Top plate of a bench-top parallel manipulator, one a year. The datum is its centre, seen from above.

- Tool face on top to ISO 9409-1-31.5-4-M5, with the pin hole toward +X.
- Three leg brackets bolt underneath, at −Y and at 120 degree steps from there. Each pad is 42 mm wide and runs from 47 to 61 mm out. It has M4 threads 9 mm deep, 30 mm apart, and two 4 mm dowels 12 mm apart that stand 5 mm up, all on a line 54 mm from the centre.
- Each bracket can twist the plate with 20 N m about the vertical, if the plate is pushed until the leg's brake slips. The drives themselves give 8 N m at most.
- Carries 2 kg at up to 5 m/s².
- At least 150 mm across, to catch dropped screws.
- For assembly it must slide onto an upright 20 mm bar through its middle.

The payload is light: 2 × 14.8 = 30 N. The brackets' twist is what counts. At 20 N m each of a pair of dowels 12 mm apart takes 1670 N, or 83 MPa over its 5 mm of hole, which 6061-T6 bears easily.

The plate is a turned disc, 170 mm across and 10 mm thick, with the holes milled and reamed afterwards. The tool face's 20 mm H7 bore goes right through, so it also takes the assembly bar. The four M5 threads use the full thickness.

The bracket screws come from above, where a key reaches them. Their counterbores are 1.5 mm deep, so the heads stand 2.5 mm proud and a tool's foot should stay within 100 mm across. Each pair of dowel holes is reamed 0.01 mm over, since both dowels must enter at once. Open hole edges get a 0.3 mm lead-in.

CAD program (CadQuery, mm):

```python
"""Platform."""

import math
import cadquery as cq

LEG_ANGLES = (0, 120, 240)
CLEAR = {2.5: 2.9, 3: 3.4, 4: 4.5, 5: 5.5}
SINK = {2.5: (5, 2.7), 3: (6, 3.3), 4: (8, 4.4), 5: (10, 5.5)}  # counterbores for ISO 4762 heads
LEAD_IN = 0.3
DOWEL_PLAY = 0.01  # on the H7 holes that go over two dowels at once: F7, with room for the scatter of their distance
WRIST_PAD = (47, 61)
WRIST_SCREW = 15
WRIST_DOWEL = 6
PLATFORM_D, PLATFORM_T, PLATFORM_SINK = 170, 10, 1.5
TOOL_BORE, TOOL_PCD, TOOL_PIN = 20, 31.5, 5  # tool face to ISO 9409-1-31.5-4-M5: H7 bore, four M5 and an H7 pin hole
PAD_R = sum(WRIST_PAD) / 2


def circle(pcd, count, start=0):
    angles = [math.radians(start + 360 * k / count) for k in range(count)]
    return [(pcd / 2 * math.cos(a), pcd / 2 * math.sin(a)) for a in angles]


def around(points):
    """Points of the front leg, repeated for all three."""
    turns = [(math.cos(math.radians(a)), math.sin(math.radians(a))) for a in LEG_ANGLES]
    return [(x * c - y * s, x * s + y * c) for c, s in turns for x, y in points]


TOOL_HOLES, TOOL_PIN_AT = circle(TOOL_PCD, 4, 45), (TOOL_PCD / 2, 0)
PLATFORM_HOLES = around([(x * WRIST_SCREW, -PAD_R) for x in (-1, 1)])
PLATFORM_PINS = around([(x * WRIST_DOWEL, -PAD_R) for x in (-1, 1)])


plate = (
    cq.Workplane("XY")
    .circle(PLATFORM_D / 2)
    .extrude(PLATFORM_T)
    .faces(">Z")
    .workplane()
    .hole(TOOL_BORE)
    .pushPoints(TOOL_HOLES)
    .hole(5)  # M5
    .pushPoints([TOOL_PIN_AT])
    .hole(TOOL_PIN)
    .pushPoints(PLATFORM_PINS)
    .hole(4 + DOWEL_PLAY)
    .pushPoints(PLATFORM_HOLES)
    .circle(SINK[4][0] / 2)
    .cutBlind(-PLATFORM_SINK)
)

# lead-ins on every hole so far, at both faces; the screw clearance holes stay sharp
plate = (
    plate.faces("<Z or >Z")
    .edges()
    .filter(lambda e: e.radius() < PLATFORM_D / 2 - 1)
    .chamfer(LEAD_IN)
    .faces(">Z")
    .workplane()
    .pushPoints(PLATFORM_HOLES)
    .hole(CLEAR[4])
)

result = plate
```
